We need cross stiffeners for the welded base of a rack lift, five to a vehicle and 2,500 a year.

Across the base, measured from its centreline, two upright spars fill 74 to 78 on either side, 45 high. Outer cheeks begin at 226. A stiffener goes between spar and cheek in each of the four corners, and a fifth ties the two spars together at the rear.

Lengthwise, the machined seats of the guide posts end 121 from the middle, and those of the lift screws begin at 143. The stiffener stands between them and must leave room for welding. Belts run 64.75 above the base plate. In bends the raised load pushes sideways with 320 N, about 180 above the plate, and the posts should not lean. One drawing for all five would please the stores.

The gap from spar to cheek is 226 − 78 = 148. The gap between the two spars is 2 × 74 = 148 as well. One plain rectangle therefore serves all five places, and it can be turned any way round.

I make it 45 high, level with the spars, so the upright edges join over their full height and the belts keep almost 20 of air. At 4 thick it fits in the 22 mm between the machined seats and leaves about 9 on each side for the weld.

The side push gives 320 N × 180 mm = 58 N·m. Shared by the front and rear rows, that is 29 N·m on a section of 4 × 45² / 6 = 1,350 mm³, or 21 MPa even without help from the plate. S355 is laser-cut, welded in and painted with the base; the piece needs no hole and no bend.

The part in build123d (millimetres):

```python
"""Base web. Ties a spar to a cheek, between screw and guide post; the spars stand one web apart, and a fifth ties them at the rear.
Drawn lying flat, as it is cut: y is its height above the base plate, z its thickness, and the origin is at the middle of its lower edge."""

from build123d import *

RAIL_T = 8
RAIL_GAP = 4
REAR_RAIL_X = 250
FRONT_RAIL_X = REAR_RAIL_X - RAIL_GAP - RAIL_T
CHEEK_X = FRONT_RAIL_X - RAIL_GAP - RAIL_T
SPAR_X = 74
SPAR_T = 4
SPAR_H = 45

with BuildPart() as part:
    with BuildSketch():
        Rectangle(CHEEK_X - SPAR_X - SPAR_T, SPAR_H, align=(Align.CENTER, Align.MIN))
    extrude(amount=SPAR_T)

result = part.part
```
